Each upper arm of a toy robot has a dark oval badge on its outer side. The arm is two half shells that meet on the badge's long axis.

Datum: the floor of the badge's seat.
- Seat: an oval recess, 16.3 mm along the seam and 12.3 mm across it.
- Behind the floor, a wall 1.4 mm thick with a 5.1 mm round hole, half in each shell; beyond it the arm is hollow, with room for 8 mm across.
- The badge must sit straight and must not come out in a child's fingers.
- It is laid into one shell before the other closes; no tools or glue at that station.
- No sharp edges.
- 400,000 a year.

Since the shells close round it, the cap can hold itself: a 5 mm neck, 1.5 mm long, passes the wall, and an 8 mm flange behind it is larger than the hole. Once the arm is shut, it can't be pulled out whole.

The head is an oval of 16 x 12 mm, which the recess keeps straight. Its face is part of a sphere of 22 mm radius, 3.2 mm high in the middle and lower at the rim. A round button with a dished centre stands toward one end. The head's rim and the button's outer and inner edges are in reach of a child's fingers. Bare corners there would miss the need for no sharp edges, so all three are rounded to a radius of 0.3 mm.

It is moulded in ABS, in its final colour. A 2.6 mm core runs in through flange and neck to 0.8 mm inside the head, so the neck is a tube with 1.2 mm walls and the face doesn't sink over it.

The model, in build123d:

```python
"""Shoulder cap."""

import math
from build123d import *

DRAFT = 1  # degrees, on walls
SHOULDER_CAP = (12, 16)
CAP_NECK_D, CAP_FLANGE = 5, (8, 1.2)
SHOULDER_NECK = 1.5
EDGE_R = 0.3  # on edges in reach of a child's fingers


def slope(degrees):
    return math.tan(math.radians(degrees))


def post(at, d, z0, z1, draft=0):
    """A round pin, d across at z0, that leans in by its draft toward z1."""
    plane, long = Plane((*at, z0), z_dir=(0, 0, z1 - z0)), abs(z1 - z0)
    return Solid.make_cone(d / 2, d / 2 - long * slope(draft), long, plane) if draft else Solid.make_cylinder(d / 2, long, plane)


def less(first, *others):
    with BuildPart() as rest:
        add(first)
        for other in others:
            add(other, mode=Mode.SUBTRACT)
    return rest.part


def cap_stem(neck_l):
    """A neck and a flange, which the arm's halves trap."""
    flange_d, flange_t = CAP_FLANGE
    return [post((0, 0), CAP_NECK_D, 0, -neck_l), post((0, 0), flange_d, -neck_l, -neck_l - flange_t)]


def cap_core(neck_l):
    return post((0, 0), 2.6, -neck_l - CAP_FLANGE[1], 0.8, DRAFT)


w, h = SHOULDER_CAP
with BuildPart() as cap:
    with BuildSketch():
        Ellipse(h / 2, w / 2)
    extrude(amount=4)
    with Locations(Location((0, 0, 3.2 - 22), (90, 0, 0)) * Rot(0, 0, -90)):
        Sphere(22, mode=Mode.INTERSECT)
    fillet(cap.faces().sort_by(Axis.Z)[-1].edges(), EDGE_R)  # the head's rim
    add(less(post((4, 0), 5.8, 1, 3.8, 8), post((4, 0), 2.6, 3.8, 3, 4)))  # button
    fillet(cap.edges().group_by(Axis.Z)[-1], EDGE_R)  # its outer and inner edges
    add(cap_stem(SHOULDER_NECK))
    add(cap_core(SHOULDER_NECK), mode=Mode.SUBTRACT)

result = cap.part
```
